Design the right-hand wing of a wooden pull-along duck. It hangs on a pin and flaps because it rests on the turning front wheel.

Datum: the pin's axis and the wing's inner face. The pin is 6 mm steel, its knurled end 6.2 mm, and it enters the wing by 11 mm. The wheel below is 40 mm across and crowned 6 mm out from the inner face. Its centre circles at 2 mm radius round a point 12.9 mm behind the pin and 30.2 mm below it. Rolling forward, the wheel's top rubs forward under the wing, and must never wedge it.

The tip has to sweep at least 10 mm and fall back by weight alone. It must bear 90 N pulled outward. There is 25 mm of room outward from the inner face. Rounded edges, no metal on show. 5,000 a year, from a wood-turning shop.

The shape is a beech teardrop, turned 50 mm long and 29 mm across. It is milled to a flat 4 mm behind its axis, leaving 18.5 mm of thickness. Half a turning, less the saw cut, would let the 11 mm pin hole break out. At that depth, 90 N at the tip presses the hole's wall with 6 x 3,690 / (6 x 11²) = 30 MPa, against about 50 for beech along the grain.

The hole is 5.9 mm, for a glued press fit, 9.5 mm from the blunt end and 6.5 mm below the centre line. The wheel then touches 11 to 17 mm behind the pin and swings the tip 11 mm. At worst its push has a lever of 11.3 mm and its rub 8.7 mm, so wedging needs a friction of 1.3.

A hollow in the flat brings the wing to about 8 g. The edge is rounded to 1 mm.

The model, in CadQuery:

```python
"""Right wing, stood on its blunt end. The origin is there, on the turning's axis: x points outward, y up and z to the tip.
The pin's axis is at y = -6.5, z = 9.5, and the inner face at x = -4."""

import math
import cadquery as cq

PIN_D = 6
PRESS = 0.1  # the hole is so much under the pin
WING_L, WING_R, WING_TIP_R, WING_SHOULDER_R, WING_EDGE_R = 50, 14.5, 8.5, 10, 1
WING_T, PIN_SEAT = 18.5, 11  # thickness, and depth of the hole
PIVOT_INSET, PIVOT_DROP = 9.5, 6.5  # in from the blunt end, and under the centre line
HOLLOW_FROM, HOLLOW_R, HOLLOW_TO, HOLLOW_TIP_R = 25, 9.5, 41, 5  # in the inner face, so that the wing lies lightly on the tread
WING_FLAT = WING_R - WING_T  # from the teardrop's axis


def wing_profile():
    """Blunt end, shoulder, flank and tip, each tangent to the next."""
    run, fall = WING_L - WING_SHOULDER_R - WING_TIP_R, WING_R - WING_TIP_R
    flank_angle = 2 * math.atan(fall / run)
    flank_end = (
        WING_TIP_R * math.cos(flank_angle),
        WING_L - WING_TIP_R + WING_TIP_R * math.sin(flank_angle),
    )
    return (
        cq.Workplane("XZ")
        .lineTo(WING_R - WING_SHOULDER_R, 0)
        .tangentArcPoint((WING_R, WING_SHOULDER_R), relative=False)
        .tangentArcPoint(flank_end, relative=False)
        .tangentArcPoint((0, WING_L), relative=False)
        .close()
    )


def hollow_profile():
    """Half of the hollow's outline: two round ends and the tangent between them."""
    taper = math.asin((HOLLOW_R - HOLLOW_TIP_R) / (HOLLOW_TO - HOLLOW_FROM))
    middle = (taper - math.pi / 2) / 2
    return (
        cq.Workplane("YZ")
        .moveTo(0, HOLLOW_FROM - HOLLOW_R)
        .threePointArc(
            (HOLLOW_R * math.cos(middle), HOLLOW_FROM + HOLLOW_R * math.sin(middle)),
            (HOLLOW_R * math.cos(taper), HOLLOW_FROM + HOLLOW_R * math.sin(taper)),
        )
        .lineTo(HOLLOW_TIP_R * math.cos(taper), HOLLOW_TO + HOLLOW_TIP_R * math.sin(taper))
        .tangentArcPoint((0, HOLLOW_TO + HOLLOW_TIP_R), relative=False)
        .close()
    )


side = -1

flat = cq.Workplane("YZ", origin=(WING_FLAT, 0, 0))

wing = (
    wing_profile()
    .revolve(360, (0, 0, 0), (0, 1, 0))
    .rotate((0, 0, 0), (0, 0, 1), 180)
    .cut(flat.rect(3 * WING_R, 3 * WING_L).extrude(-WING_R))
    .faces("<X")
    .edges()
    .fillet(WING_EDGE_R)
)
wing = wing.cut(hollow_profile().extrude(WING_FLAT).mirror("XZ", union=True))
wing = wing.cut(hollow_profile().revolve(180, (0, 0, 0), (0, -1, 0)))
wing = wing.cut(
    flat.moveTo(side * PIVOT_DROP, PIVOT_INSET).circle((PIN_D - PRESS) / 2).extrude(PIN_SEAT)
)

result = wing
```
